This part joins three plug-in sockets and their circuit board to the back of a steel box on a 120/240 V supply. It must insulate and resist flame.

Datum: the middle socket's axis (x, z), with y = 0 at the face under the sockets. The mounting surface, at y = 25, is a 0.5 mm polycarbonate film that covers the box's steel back.
- Sockets: at x = -32.4, 0 and 32.4. Each has two screw ears at z = ±39, 9 mm wide with round ends, for 2.9 mm tapping screws. The base also closes their undersides.
- Blades: 8 × 1.2 mm, at z = -17.5, 13 and 25 in each socket. They enter live clips on the board.
- Key: a plastic key enters each socket at x = 0 to 5.4, z = ±3, down to y = 14.5.
- Board: front face at y = 16.2, from x = -58 to 46 and z = -54 to 37.5, screws at x = ±16.2, z = -22 and 27.
- Leads: four, 5 mm thick, at x = -50, -32.4, 0 and 32.4, z = -49.
- Studs: M4 at x = -42 and 24, z = -63 and 52.5.

Each module pushes or pulls with up to 50 N. 20,000 a year.

One moulding in flame-retardant polycarbonate can locate and carry everything here, and insulate all but the board's back, which the film keeps from the steel. It is an open-backed tray, 110 × 103.5 mm, with 2 mm walls and 0.6° of draft, so the core pulls straight out of the back.

Bosses of 6.4 mm with 2.4 mm pilot holes take the tapping screws. The board's four bosses end at y = 16.2, so pulling a module presses the board onto them instead of loading the screws. Two 2.4 mm pegs beside the round end of each ear locate the sockets before they are screwed down.

The blade slots widen toward the front and guide the blades in. Each key enters a blind well, 14.8 mm deep, which leaves 0.3 mm at its tip and walls the opening off from live clips. A 1.4 mm barrier stands between the blades at z = 13 and 25, where the clips come closest. Four feet, 2 mm thick, reach past the tray's ends to the studs, and 4.4 mm holes allow for their position.

The part in build123d (millimetres):

```python
"""Base."""

from math import radians, sin
from build123d import *

T = 1.21
DEPTH = 82.5
PANEL_Y, RECESS = 18, 21
DOOR_Y = PANEL_Y - RECESS  # inner face of the box's door, from the box's front
PITCH = 32.4
BAYS = (-PITCH, 0, PITCH)
MOD_L = 52
MOD_Y = DOOR_Y + 1
WALL, RIB, DRAFT, PLAY = 2, 1.4, 0.6, 0.2
LINE, NEUTRAL, SENSE = BLADES = -17.5, 13, 25  # z
BLADE_W = 8
KEY_W = 5.4
KEY_T = 6
FLOOR_Y = MOD_Y + MOD_L
SKIRT, EAR_Z, EAR_W, SLOT_W, FUNNEL = 5.8, 39, 9, 2.4, 20
KEYWAY = ((-1, KEY_W + 2 * PLAY), (-KEY_T / 2 - 0.5, KEY_T / 2 + 0.5))
DECK_Y, FILM_T = FLOOR_Y + SKIRT, 0.5
BASE_X, BASE_Z, BASE_D = (-61, 49), (-57, 46.5), DEPTH - T - FILM_T - DECK_Y
BASE_HOLES = [(x, z) for x in (-42, 24) for z in (BASE_Z[0] - 6, BASE_Z[1] + 6)]
BASE_HOLE, PEG_D, PEG_H = 4.4, 2.4, 1.6  # pegs locate the bays by their ears
BOARD_Y = 72
BOARD_SCREWS = [(x, z) for x in (-PITCH / 2, PITCH / 2) for z in (-22, 27)]
BOSS_D = 6.4
BOSS_H = 9
PILOT = 2.4
LEAD_X = {"N": -50, "L1": -PITCH, "L2": 0, "G": PITCH}
LEAD_Z = -49
CUT = Mode.SUBTRACT
SIDES = (-1, 1)


def span(size, middle=0):
    return middle - size / 2, middle + size / 2


def rect(u, v, r=0):
    return [(u[0], v[0], r), (u[1], v[0], r), (u[1], v[1], r), (u[0], v[1], r)]


def plane(axis, at):
    """Sketch plane square to an axis. X: (y, z); Y: (x, z); Z: (x, y)."""
    return {"X": Plane.YZ.offset(at), "Y": Plane.XZ.offset(-at), "Z": Plane.XY.offset(at)}[axis]


def pad(axis, reach, corners, draft=0, mode=Mode.ADD):
    """Sketches corners (u, v, radius) and extrudes them from one level on the axis to another."""
    start, end = (plane(axis, at) for at in reach)
    with BuildSketch(start) as sketch:
        Polygon(*[c[:2] for c in corners], align=None)
        for u, v, *r in corners:
            if any(r):
                fillet(sketch.vertices().sort_by_distance((u, v))[0], r[0])
    way = end.origin - start.origin
    solid = Solid.extrude(sketch.sketch.face(), way)
    if draft:
        flanks = solid.faces().filter_by(start, reverse=True)
        solid = solid.draft(flanks, Plane(start.origin, z_dir=way), draft)
    add(solid, mode=mode)
    return solid


def rounds(axis, reach, places, d, draft=0, mode=Mode.ADD):
    """Round bosses or holes, from one level on the axis to another."""
    start, end = (plane(axis, at) for at in reach)
    way = end.origin - start.origin
    with BuildSketch(*[Plane(start.from_local_coords(p), z_dir=way) for p in places]) as sketch:
        Circle(d / 2)
    extrude(sketch.sketch, way.length, taper=draft, mode=mode)


def grown(sides, by):
    return [(low - by, high + by) for low, high in sides]


def blade_slots(y, x=0, draft=0):
    """Ways for the three blades; a negative draft funnels them in."""
    for z in BLADES:
        pad("Y", y, rect(span(SLOT_W, x), span(BLADE_W + 1, z)), draft, CUT)


ears = [(bay, s * EAR_Z) for bay in BAYS for s in SIDES]
(x0, x1), (z0, z1), board = BASE_X, BASE_Z, BOARD_Y - DECK_Y
with BuildPart() as base:
    pad("Y", (BASE_D, 0), rect(BASE_X, BASE_Z, 4), DRAFT)
    fillet(base.edges().group_by(Axis.Y)[0], WALL)
    for x, z in BASE_HOLES:
        pad("Y", (BASE_D, BASE_D - WALL), rect(span(12, x), span(15, z), 1.4), 1)
    pad("Y", (BASE_D, WALL), rect((x0 + WALL, x1 - WALL), (z0 + WALL, z1 - WALL), 2), DRAFT, CUT)
    fillet(base.edges(Select.LAST).group_by(Axis.Y)[0], WALL / 4)
    rounds("Y", (BASE_D - WALL, BASE_D), BASE_HOLES, BASE_HOLE, mode=CUT)
    off = (EAR_W + PEG_D + PLAY / 2) / 2 * sin(radians(45))
    rounds("Y", (0, -PEG_H), [(bay + u * off, s * (EAR_Z + off)) for bay in BAYS for s in SIDES for u in SIDES], PEG_D, 1)
    rounds("Y", (WALL, BOSS_H), ears, BOSS_D, DRAFT)
    rounds("Y", (WALL, board), BOARD_SCREWS, BOSS_D, DRAFT)
    rounds("Y", (0, BOSS_H), ears, PILOT, DRAFT, CUT)
    rounds("Y", (board, 0), BOARD_SCREWS, PILOT, DRAFT, CUT)
    rounds("Y", (0, WALL), [(x, LEAD_Z) for x in LEAD_X.values()], 5.6, mode=CUT)
    for bay in BAYS:
        blade_slots((WALL, 0), bay, -FUNNEL)
        pad("Y", (WALL, board - PLAY), rect(span(12, bay), span(RIB, (NEUTRAL + SENSE) / 2)), DRAFT)  # barrier
        well = [bay + x for x in KEYWAY[0]], KEYWAY[1]  # a blind well walls the key way off from clips and board
        pad("Y", (WALL, board - PLAY), rect(*grown(well, RIB + 0.3), 1), DRAFT)
        pad("Y", (0, board - RIB), rect(*grown(well, 0.3)), DRAFT, CUT)

result = base.part
```
